Design the rear closure of a 480 V cord plug. It squeezes a rubber gland onto the cord and carries the cord clamp. The datum is the housing's rear face, on the plug's axis.

- Housing: 60.4 mm outside, bore 46.2 mm. Four holes for 3.5 x 25 mm thread-forming screws, 23.5 mm deep, lie on a 53 mm circle at 45° to the vertical.
- Gland: 46 mm across, with 4 mm chamfers at 45°. It stands 4 mm out of the housing and must be pushed in by 4 mm, without the fitter judging tightness. It pushes back with up to 1.7 kN (estimate, to be tested).
- Clamp: two jaws close from left and right on horizontal M4 screws, 25.5 mm above and below the axis and 26.45 mm behind the datum. The jaws occupy 14.7 to 38.2 mm behind it and need a stop when about 13 mm apart.
- Cords up to 31.8 mm pass through; pull 100 N.
- Wet use, -30 to +60 °C, touched by hand.
- Yearly need: 30,000.

Two loads meet here, the gland's push and the cord's pull, and both must reach the housing.

A 45° cone inside the cap presses the gland's chamfer inward onto the cord. The cap stops flush on the housing, which sets the 4 mm squeeze. A 3 mm spigot enters the bore with 0.2 to 0.3 mm of radial play and keeps rubber out of the joint.

The screw heads sit in scallops on a 5.5 mm floor. This leaves 19.5 mm of screw for the housing and keeps the heads clear of the jaws, which pass 0.2 mm behind the 14.5 mm high rim.

Two ears, 13 mm wide at the root, stand between the jaws and stop them. Each is a channel, open toward the cord, with side walls of about 3.1 mm at the screw. Half the pull gives 50 N / (4 × 6.2 mm²) = 2 MPa in the holes.

PBT-GF30 takes up little water and needs no earthing. The cap is injection moulded; two slides form the cross holes and side pockets, and the thick rim is cored from the front.

The model, in build123d:

```python
"""Gland cap."""

from build123d import *

DRAFT = 0.5
PLAY = 0.2
REAR_R = 30.2
CORING_R = 26.5
CORING_W = 3.4
CORING_ARC = 67
INSERT_SCREW_D = 3.5
GLAND_R, GLAND_L, GLAND_CONE, GLAND_SQUEEZE = 23, 16, 4, 4
GLAND_Z, SPIGOT_L = 6, 3  # the cap's spigot keeps the rubber out of the joint
THROAT_R = GLAND_R - GLAND_CONE
THROAT_Z, CAP_THROAT_Z = (GLAND_Z + way * (GLAND_L - GLAND_SQUEEZE) / 2 for way in (1, -1))
CAP_H, CAP_FLANGE, CAP_SCREW_R = 14.5, 5.5, CORING_R
EAR_W, EAR_IN, EAR_TOP, EAR_Z, EAR_WALL = 13, 20, 32, -3, 3.5
WINDOW_W, WINDOW_L, WINDOW_Z, WINDOW_FLOOR = 15, 4.5, -8.5, 20.8
SCALLOP_W, SCALLOP_DEPTH, SCALLOP_FLOOR = 21, 12, 21.9
CAP_SCREW_D = INSERT_SCREW_D
JAW_W = 23.5
CLAMP_SCREW_Y = 25.5
CLAMP_HOLE = 4.5
CLAMP_Z = -CAP_H - PLAY - JAW_W / 2


def cap_screw_places():
    return PolarLocations(CAP_SCREW_R, 4, 45)


def coring_outline():
    with BuildLine() as path:
        CenterArc((0, 0), CORING_R, 90 - CORING_ARC / 2, CORING_ARC)
    with BuildSketch() as outline:
        with PolarLocations(0, 4):
            SlotArc(path.wire(), CORING_W)
    return outline.sketch


def ear_channel():
    with BuildPart() as channel:  # the ears are hollow toward the cord
        with BuildSketch(Plane.XY.offset(-CAP_FLANGE)):
            RectangleRounded(EAR_W - 2 * EAR_WALL, 2 * (EAR_TOP - EAR_WALL), 1)
        extrude(amount=-CAP_H - JAW_W, taper=-DRAFT)
    return channel.part


def cap_pockets():
    with BuildPart() as pockets:  # beside the ears' walls
        with BuildSketch():
            with PolarLocations(0, 2, 90), PolarLocations(25.6, 2, -18, 72):
                SlotOverall(4.6, 3.6)
        extrude(amount=3 - CAP_H, taper=1)
    return pockets.part


ear_end = CLAMP_Z - JAW_W / 2
with BuildPart() as cap:
    with BuildSketch(Plane.XZ):
        Polygon((GLAND_R - 0.1, 0), (GLAND_R - PLAY, SPIGOT_L), (THROAT_R + SPIGOT_L - CAP_THROAT_Z, SPIGOT_L),
                (THROAT_R, CAP_THROAT_Z), (EAR_IN - 0.5, -CAP_H),
                (REAR_R - 1, -CAP_H), (REAR_R - 0.2, 0.8 - CAP_H), (REAR_R, EAR_Z), (REAR_R, -0.5), (REAR_R - 0.5, 0), align=None)
    revolve(axis=Axis.Z)
    with BuildSketch(Plane.XY.offset(-CAP_FLANGE)) as scallops:
        with cap_screw_places(), Locations((SCALLOP_FLOOR + SCALLOP_DEPTH / 2 - CAP_SCREW_R, 0)):
            Trapezoid(SCALLOP_W, SCALLOP_DEPTH, 65, rotation=90)
        fillet(scallops.vertices(), 3)
    extrude(amount=CAP_FLANGE - CAP_H, taper=-1, mode=Mode.SUBTRACT)
    with BuildSketch(Plane.XY.offset(EAR_Z)) as ears:
        with PolarLocations((EAR_IN + EAR_TOP) / 2, 2, 90):
            RectangleRounded(EAR_TOP - EAR_IN, EAR_W, 1)
    extrude(amount=ear_end - EAR_Z, taper=DRAFT)
    extrude(ears.sketch, -EAR_Z - 0.5, taper=45)  # their fronts slope down to the rim
    add(ear_channel(), mode=Mode.SUBTRACT)
    with BuildSketch():
        add(coring_outline())
    extrude(amount=EAR_Z, taper=1, mode=Mode.SUBTRACT)
    add(cap_pockets(), mode=Mode.SUBTRACT)
    with cap_screw_places():
        Hole(CAP_SCREW_D / 2 + PLAY)
    for side in (Plane.YZ, Plane.YZ.rotated((0, 0, 180))):
        with BuildSketch(side.offset(WINDOW_FLOOR)):  # side pocket with its pointer and rib
            with Locations((0, WINDOW_Z)):
                Rectangle(WINDOW_W, WINDOW_L)
                with Locations((2.5, -WINDOW_L / 2)):
                    RegularPolygon(2.6, 3, rotation=-90)
        extrude(amount=REAR_R - WINDOW_FLOOR, taper=-DRAFT, mode=Mode.SUBTRACT)
        with BuildSketch(side.offset(WINDOW_FLOOR)):
            with Locations((-2, WINDOW_Z)):
                Rectangle(4, WINDOW_L + 1)
        extrude(amount=REAR_R - WINDOW_FLOOR - 1.5, taper=DRAFT)
    with BuildSketch(Plane.YZ):
        with Locations((CLAMP_SCREW_Y, CLAMP_Z), (-CLAMP_SCREW_Y, CLAMP_Z)):
            Circle(CLAMP_HOLE / 2)
    extrude(amount=EAR_W, both=True, mode=Mode.SUBTRACT)

result = cap.part
```
